Owners remove this frame by hand from under a floor robot to take out its main brush, 40 mm in diameter and 146 mm long, or 149.6 mm over the collars at its ends, which are 31.6 mm in diameter. Datum: the brush axis, 20 mm above the floor, and its mid-length. The brush housing's flat underside lies 10.4 mm below the axis, from 51 mm behind it, and spans 92.8 mm right to 87.7 mm left. Ahead, a fixed ramp starts 10 mm in front of the axis, 2.5 mm thick, its underside 13 mm below the axis; the housing is open behind its edge at both ends. Two spring latches, 11.7 mm wide with 4 mm travel, sit 38.2 mm behind the axis, 43.7 mm left and 45.3 mm right, in housing windows 16.2 mm wide. The brush's right bearing, a 10 mm block 79.7 to 90.4 mm from the middle, needs holding up. Three felt pads, 6.4 mm by 10 mm across the robot and 1.5 mm thick, are glued into the frame's underside 37.2 mm behind the axis, 76.2 mm left, 0.8 mm right and 77.8 mm right. Hair, grit and water; sills may lift the robot's 52 N on it. 300,000 a year.

A sill pushes the frame up against the housing, so a 2.5 mm plate is enough and ABS will do. It is moulded in one piece with its latch guides.

The plate is a U, open at the front, where the ramp completes the frame. Two tongues hook over the ramp's rear edge, so the owner slides two latches and tilts the frame out, and no front screws are needed. The opening is 152.5 mm long, and the plate is cut back to a radius of 20.2 mm round the bristles. The opening clears the brush's end collars by 1.4 mm on the left and 1.5 mm on the right. One that ended 1 mm sooner on each side would leave only 0.4 and 0.5 mm. The frame can shift by 0.3 mm in the housing's windows and the brush by 0.1 mm in its bearing, so with moulding tolerances a collar could then rub on the plate. The collars turn in the ramp's opening too, with just those 0.4 and 0.5 mm at its ends, so the ramp's designer is asked to lengthen it by 1 mm at each end.

The latch boxes are 15.7 mm wide and stand up into the housing's windows. At the right end a post of 2 by 6 mm reaches to 0.1 mm under the bearing block. It keeps the brush from dropping without pressing on its bearing.

The part in CadQuery (millimetres):

```python
"""Brush guard. x points forward, y to the left and z up from the floor; the brief's datum is at (41, -3.7, 20)."""

from math import radians, tan
import cadquery as cq

DRAFT = 0.6
SIDES = (1, -1)  # left, right
BRUSH_X, BRUSH_Z, BRUSH_R, BRUSH_Y, BRUSH_HALF = 41, 20, 20, -3.7, 73
FRAME = (-9.9, 63.5, -96.5, 84)  # housing and guard
OPENING = (25, 58.5, -80, 72.5)  # its ends clear the brush's collars by 1.5 on the right and 1.4 on the left
GUARD_Z, GUARD_TOP, RAMP_X = 7, 9.5, 51
TONGUES = ((-93, -86), (76.2, 81.2))
GUARD_MID, LATCH_X, LATCH_Y, PAD_Y = -4.5, 2.8, 44.5, 77
GUARD_LATCH = (12, 10, 18.6, 13.5, 10)
LATCH_TRAVEL, LATCH_TAIL, LATCH_SPRING = 4, 12, 11


def prism(x0, x1, y0, y1, a, b, draft=0, r=0):
    """A rectangular extrusion from level a to level b that narrows on the way."""
    sketch = cq.Sketch().rect(x1 - x0, y1 - y0)
    if r:
        sketch = sketch.vertices().fillet(r)
    plane = cq.Plane(((x0 + x1) / 2, (y0 + y1) / 2, a), (1, 0, 0), (0, 0, 1 if b > a else -1))
    return cq.Workplane(plane).placeSketch(sketch).extrude(abs(b - a), taper=draft)


def prism_y(points, a, b):
    """An extrusion of an outline in (x, z), from y = a to y = b."""
    return cq.Workplane("XZ", origin=(0, b, 0)).polyline(points).close().extrude(b - a)


def latch_seat(latch):
    """What a host adds for a latch, and takes from above and below: origin under the knob, bolt toward +y."""
    across, along, tip, ahead, behind = latch
    half, back = across / 2 + 0.35, LATCH_TAIL + LATCH_SPRING
    box = prism(-half - 1.5, half + 1.5, -back - 1.6, ahead + 1.6, 1, 9.9, DRAFT)

    # the channel widens toward the top, its guides narrow
    grow = (22 - 5.5) * tan(radians(DRAFT))
    room = prism(-half - grow, half + grow, -back - grow, tip + 3 + grow, 22, 5.5, DRAFT)
    for x0, x1 in ((-3.4, -2.1), (2.1, 3.4)):
        room = room.cut(prism(x0, x1, -back - 1, -back + 3.5, 5.5, 22, DRAFT))
    for x0, x1 in ((-half + 0.3, -0.8), (0.8, half - 0.3)):
        room = room.union(prism(x0, x1, -back + 4, -behind - 1.6, 5.5, 2.5, 1))

    below = prism(-half, half, -behind, ahead, 0, 4, DRAFT, 0.8).union(
        prism(-half + 0.1, half - 0.1, -along / 2 - LATCH_TRAVEL - 0.05, along / 2 + 0.05, 4, 5.5, 1)
    )
    return box, room, below


def at_latch(tool, s):
    return tool.rotate((0, 0, 0), (0, 0, 1), 90 - 90 * s).translate((LATCH_X, GUARD_MID + s * LATCH_Y, GUARD_Z))


PADS = [(LATCH_X + 1, GUARD_MID + k * PAD_Y) for k in (-1, 0, 1)]


def brush_sweep(half):
    return (
        cq.Workplane("XZ", origin=(0, BRUSH_Y + half, 0))
        .center(BRUSH_X, BRUSH_Z)
        .circle(BRUSH_R + 0.2)
        .extrude(2 * half)
    )


def make_brush_guard():
    x0, _, y0, y1 = FRAME
    box, room, below = latch_seat(GUARD_LATCH)

    guard = prism(x0 + 0.2, RAMP_X - 0.2, y0, y1, GUARD_Z, GUARD_TOP)
    guard = guard.cut(prism(OPENING[0], 60, *OPENING[2:], GUARD_Z - 1, GUARD_TOP + 1))
    guard = guard.cut(prism_y([(x0, GUARD_Z - 0.1), (x0 + 4, GUARD_Z - 0.1), (x0, GUARD_Z + 1.3)], y0, y1))

    for s in SIDES:
        guard = guard.union(at_latch(box, s))
    guard = guard.union(prism(38, 44, -90, -88, GUARD_TOP, BRUSH_Z - 5.1, DRAFT))
    tongue = [(48.6, 9), (RAMP_X - 0.2, 9), (RAMP_X - 0.2, 9.6), (54.5, 11.1), (54.5, 12.6), (48.8, 12.6)]
    for span in TONGUES:
        guard = guard.union(prism_y(tongue, *span))

    for s in SIDES:
        guard = guard.cut(at_latch(room, s)).cut(at_latch(below, s))
    pads = (
        cq.Workplane("XY", origin=(0, 0, GUARD_Z))
        .pushPoints(PADS)
        .rect(6.8, 10.4)
        .extrude(0.5)
        .edges("|Z")
        .fillet(0.6)
    )
    guard = guard.cut(pads)

    # the latch plate is one piece with the guard
    seams = prism(21, 21.6, -88.3, 78.8, GUARD_Z, GUARD_Z + 0.4)
    for y in (-88, 78.5):
        seams = seams.union(prism(x0, 21.5, y - 0.3, y + 0.3, GUARD_Z, GUARD_Z + 0.4))
    guard = guard.cut(seams)
    guard = guard.cut(prism(22.5, RAMP_X, 79, 82.5, GUARD_Z, GUARD_Z + 0.8))
    return guard.cut(brush_sweep(BRUSH_HALF - 3))


result = make_brush_guard()
```
